When a robot overruns its turning range, a dog on its column pushes a slider along a trough in a steel rail until the slider crushes a pad. The push comes above the pad, so the slider tries to tip out. This part holds it down.

Positions are from the centre of the rail's top.

- Rail: 120 × 520 mm; trough 80.4 mm wide.
- Holes for M10 screws of class 10.9 in two rows, 50 mm either side of the middle, at 0, ±45, ±90, ±135, ±190 and ±245 mm along.
- Slider: 80 mm wide, 120 mm long. Its round peg, 50 mm across with a 2 mm root radius, stands up through the part and travels 155 mm each way.
- Lift: about 55 kN on each side of the peg, at the slider's trailing end, once, in a crash.
- The dog passes 25 mm above the rail; screw heads must clear it.
- 200 a year.

A flat plate with a slot does the job once it has more screws: the peg passes through and the lips hold the slider. It is laser-cut from S355 and its 22 holes of 11 mm are then drilled.

The slot is 56 × 366 mm, which leaves 1 mm round the peg's root at the sides and at both ends of travel. Each lip overlaps the slider by 12 mm.

The lift acts near the lip's middle, 16 mm from the screw line. Over the slider's 120 mm, less three holes, a 12 mm plate yields fully at 87 × 12² / 4 × 355 = 1.1 kN m, or about 69 kN a side. The screws fall short. The plate pries on the rail's outer edge, 10 mm beyond them and 26 mm from the lift, so 55 kN pulls them with 55 × 26 / 10 = 143 kN. At the end of the crush the slider lies from 95 to 215 mm along. Even with the load spread evenly over its length, the screw at 135 mm holds 50 mm of it, 143 × 50 / 120 = 60 kN, and an M10 of class 10.9 yields at about 54 kN.

So cover and rail need their screws 30 mm apart, at ±15, ±45, ±75, ±105, ±135, ±165 and ±195 mm, besides those at ±245 mm. Four then share the pull at about 36 kN each, and the plate, less four holes, still bears 76 × 12² / 4 × 355 / 16, or about 61 kN a side. Plate and screws then cover 55 kN only if the plate spreads the load from the slider's trailing end along this length, which a crash test must show. A bent cover would be replaced along with its screws and the pad.

More thickness isn't free: 12 mm of plate and 10 mm of screw head leave 3 mm under the dog.

The part in CadQuery (millimetres):

```python
"""Stop cover."""

import cadquery as cq

CLEAR = {3: 3.4, 4: 4.5, 5: 5.5, 6: 6.6, 8: 9, 10: 11, 12: 13.5, 16: 17.5, 20: 22, 24: 25}
STOP_TRAVEL = 80
STOP_CRUSH = 75
SLIDER = (80, 120, 47.6)
PEG = (50, 49)
PEG_ROOT = 2
STOP_PAD = (80, 100, 47.6)
TROUGH_L, RAIL_WALL, STOP_COVER_T = SLIDER[1] + 2 * (STOP_TRAVEL + STOP_PAD[1]), 20, 12
RAIL = (SLIDER[0] + 2 * RAIL_WALL, TROUGH_L + 2 * RAIL_WALL)


def corners(length, width, x=0, y=0):
    return [(x + i * length / 2, y + j * width / 2) for i in (-1, 1) for j in (-1, 1)]


def rounded(length, width, radius, thickness):
    return cq.Workplane("XY").rect(length, width).extrude(thickness).edges("|Z").fillet(radius)


RAIL_SCREWS, STOP_SCREWS = ([spot for span in spans for spot in corners(RAIL[0] - RAIL_WALL, span)] for spans in ((90, 270), (180, 380, 490)))  # into the base frame; into the rail
STOP_SCREWS += [((RAIL[0] - RAIL_WALL) / 2, 0), (-(RAIL[0] - RAIL_WALL) / 2, 0)]  # one more pair in the middle, near where the slider's heel lifts against the cover

slot = PEG[0] + 2 * PEG_ROOT + 2

result = (
    rounded(*RAIL, 3, STOP_COVER_T)
    .cut(rounded(slot, slot + 2 * (STOP_TRAVEL + STOP_CRUSH), 12, STOP_COVER_T))
    .faces(">Z")
    .workplane(origin=(0, 0, STOP_COVER_T))
    .pushPoints(RAIL_SCREWS + STOP_SCREWS)
    .hole(CLEAR[10])
)
```
